The nose of a 52 g toy car rests on one free wheel, 11 mm across and 3 mm wide on a knurled 1 by 6 mm pin, and this piece holds the wheel and swivels all the way round, so that the two rear rotors, which push the car, can steer it by unequal thrust. Heights are from the floor: the bearing in the greased polypropylene belly has a 4.2 mm bore from 13.2 to 16.2 mm, then a step that carries the load, then a 3.2 mm bore up to 20.4 mm, where a 1.4 by 4 mm screw with a 4.2 mm flange keeps the piece from dropping out. The belly is 13.9 mm high near the swivel axis and slopes down to 11.2 mm at 15 mm behind it. The wheel carries about 0.3 N at full thrust and far more in a 1 m fall; 200,000 a year.

A fall lands on this wheel, so the fork is PA6, which is tough and slides well on greased polypropylene. It is moulded in one piece with its stem.

The wheel trails the swivel axis by 3 mm, enough to follow the car's motion without a wide swing. The stem fills the whole 7.2 mm of bearing, 4 mm thick below and 3 mm above. A long stem cocks less in its 0.1 mm of side play. The nose rests on the step between the two, and the top stands 0.3 mm proud of the bearing, so the tightened screw can't clamp the swivel.

The crown is only 1 mm thick and ends 4 mm behind the axis, because the belly comes down there. Two legs, 1.25 mm thick and 3.5 mm apart, leave the wheel 0.25 mm at each side. Outside they measure 6 mm, the pin's length, and one slide cores both of its seats in line.

The model, in build123d:

```python
"""Caster fork. Its greased stem stands on the z axis and carries the nose on its step; the wheel trails toward +y."""

import math
from build123d import *

CUP_DRAFT, DRAFT, POST_DRAFT = (math.tan(math.radians(a)) for a in (0.55, 0.7, 1))
PILOT = 1.1
WHEEL_D = 11
PIN_D = 1
PIN_L = 6
FORK_GAP = 3.5
FORK_LEG = 1.25
CASTER_TRAIL = 3
CROWN_END = 4
CASTER_ROOT_D, CASTER_STEM_D, CASTER_SEAT, CASTER_TOP, CASTER_PLAY = 4, 3, 16.2, 20.4, 0.3


def steps(a, b, n):
    return [a + (b - a) * k / n for k in range(n + 1)]


def skin(*outlines, ruled=True):
    """A solid through polygons in space."""
    return Solid.make_loft([Wire.make_polygon(o) for o in outlines], ruled)


def rib(x0, x1, y0, y1, root, tip, draft=DRAFT):
    """An upright block that has these sizes at its tip, and draft toward its root."""
    (x0, x1), (y0, y1) = sorted((x0, x1)), sorted((y0, y1))
    return skin(*([(x0 - g, y0 - g, z), (x1 + g, y0 - g, z), (x1 + g, y1 + g, z), (x0 - g, y1 + g, z)] for z, g in ((root, abs(tip - root) * draft), (tip, 0))))


def pin(root, tip, d, draft=DRAFT):
    """A round post or core pin, d across at its tip."""
    way = Vector(tip) - Vector(root)
    plane = Plane(origin=root, z_dir=way)
    return Solid.make_cone(d / 2 + way.length * draft, d / 2, way.length, plane) if draft else Solid.make_cylinder(d / 2, way.length, plane)


def pilot(mouth, way, depth):
    """The cored pilot hole of a tapping screw, with its lead-in."""
    mouth, way = Vector(mouth), Vector(way)
    return pin(mouth - way * 0.1, mouth + way * depth, PILOT - depth * POST_DRAFT, POST_DRAFT).fuse(pin(mouth - way * 0.1, mouth + way * 0.2, PILOT - 0.1, 1))


def fork_leg(x, y, root, foot=1.7, top=3):
    """One cheek of a wheel fork, hanging from z = root, with its inner face at x."""
    axle, way = WHEEL_D / 2, math.copysign(1, x)
    outline = [(y - top, root), *((y - foot * math.cos(a), axle - foot * math.sin(a)) for a in steps(0.2, math.pi - 0.2, 6)), (y + top, root)]
    return skin(*([(x + way * t + lean * way * (z - axle) * DRAFT, v, z) for v, z in outline] for t, lean in ((0, -1), (FORK_LEG, 1))))


def pin_hole(x, y):
    """The seats of a wheel's pin, whose knurl bites into one of them."""
    return pin((x - PIN_L / 2 - 0.4, y, WHEEL_D / 2), (x + PIN_L / 2 + 0.4, y, WHEEL_D / 2), PIN_D, 0)


crown, half, top = WHEEL_D + 0.5, FORK_GAP / 2 + FORK_LEG + 0.1, CASTER_TOP + CASTER_PLAY
with BuildPart() as fork:
    add(rib(-half, half, -CASTER_ROOT_D / 2 - 0.1, CROWN_END, crown, crown + 1))  # short, to swing clear of the falling keel
    add([fork_leg(side * FORK_GAP / 2, CASTER_TRAIL, crown + 0.2, 3.2, 3.7) for side in (-1, 1)])
    with BuildSketch(Plane.XZ):
        Polygon((0, crown + 0.5), (CASTER_ROOT_D / 2, crown + 0.5), (CASTER_ROOT_D / 2 - 0.04, CASTER_SEAT), (CASTER_STEM_D / 2, CASTER_SEAT),
                (CASTER_STEM_D / 2, top - 0.3), (CASTER_STEM_D / 2 - 0.25, top), (0, top), align=None)
    revolve(axis=Axis.Z)
    add([pilot((0, 0, top), (0, 0, -1), 5.4), pin_hole(0, CASTER_TRAIL)], mode=Mode.SUBTRACT)

result = fork.part
```
